A drone's nose cap locks like a bayonet and holds the battery in. Design the piece its lugs turn against. It sits behind the nose's plastic front wall, in a pocket 111.6 mm across; the wall's opening is 97 mm.

Angles are anticlockwise from the right, seen from the front, about the cap's axis. The cap has a spigot of 89.2 mm and three lugs reaching to radius 47.6 mm, each 20 degrees wide. They enter centred on 10, 130 and 250 degrees and turn 40 degrees clockwise to lock at 330, 90 and 210.

Six plastic stops stand out from the wall through this piece, from radius 45.5 to 51 mm, each 8 degrees wide, centred on 24, 76, 144, 196, 264 and 316 degrees.

A 3 g jolt pushes battery and cap forward with about 40 N. The cap is turned at every battery change, outdoors. Yearly need: 60.

The lugs rub here at every battery change, so I want metal on the plastic nose. The piece is flat and all its detail is in the outline, so it is laser-cut from 1.5 mm 5052 sheet.

The bore is 90 mm, 0.4 mm clear of the spigot all round. Three notches to radius 48 mm, 22 degrees wide, let the lugs in. Once turned, each lug overlaps the ring by 2.6 mm. A third of 40 N on that edge is a light load.

The outside is 107 mm, which leaves a 5 mm land against the wall round its 97 mm opening, narrower at the stops. The ring is bonded there. Because it lies behind the wall, the lugs press it onto its bond instead of peeling it off.

Six more notches fit over the stops with 0.3 mm beyond their tips and 0.4 degrees at each side. They clock the ring while the adhesive sets, so it needs no jig. But they don't tell its two faces apart: turned over, the ring fits the stops just as well, and its lug notches then lie at 90, 210 and 330 degrees, where the cap should lock, so the lugs hold nothing. The stops are their own mirror image, so no notch over them can prevent that. A 3 mm hole at the top of the ring does, at radius 50.5 mm, together with a pip that I ask of the nose's designer: 2 mm across and 1.2 mm high, on the back of the wall at 90 degrees. The ring lies flat one way only; any other way it rides on the pip. The hole is 0.5 mm clear of the pip all round, so the stops still do the clocking, and 1.5 mm of metal is left outside it. Before the adhesive sets, look from the front: the lug notches must lie at 10, 130 and 250 degrees, each running into the stop notch on its anticlockwise side. Once it has set, try a cap: it must go in there, and must not pull out when turned to its lock.

The part in CadQuery (millimetres):

```python
"""Nose ring."""

import math
import cadquery as cq

PLATE = 1.5
LUG_ANGLES = [90, 210, 330]
RING_D = 107
RING_BORE = 90
NOTCH_R = 48
LUG_ARC = 20
CAP_TURN = 40
STOP_R, STOP_ARC = 51, 8
STOP_ANGLES = [a + turn for a in LUG_ANGLES for turn in (-LUG_ARC / 2 - STOP_ARC, CAP_TURN + LUG_ARC / 2)]
KEY_R, KEY_ANGLE, KEY_HOLE = 50.5, 90, 3  # over a pip on the nose's wall, so that the ring lies flat one way only


def polar(r, angle):
    return r * math.cos(math.radians(angle)), r * math.sin(math.radians(angle))


def sector(inner, outer, start, arc):
    return (
        cq.Workplane("XY")
        .moveTo(*polar(inner, start))
        .lineTo(*polar(outer, start))
        .threePointArc(polar(outer, start + arc / 2), polar(outer, start + arc))
        .lineTo(*polar(inner, start + arc))
        .threePointArc(polar(inner, start + arc / 2), polar(inner, start))
        .close()
        .extrude(PLATE)
    )


ring = (
    cq.Workplane("XY")
    .circle(RING_D / 2)
    .circle(RING_BORE / 2)
    .moveTo(*polar(KEY_R, KEY_ANGLE))
    .circle(KEY_HOLE / 2)
    .extrude(PLATE)
)
for a in LUG_ANGLES:
    ring = ring.cut(sector(RING_BORE / 2 - 1, NOTCH_R, a + CAP_TURN - LUG_ARC / 2 - 1, LUG_ARC + 2))
for a in STOP_ANGLES:
    ring = ring.cut(sector(RING_BORE / 2 - 1, STOP_R + 0.3, a - 0.4, STOP_ARC + 0.8))

result = ring
```
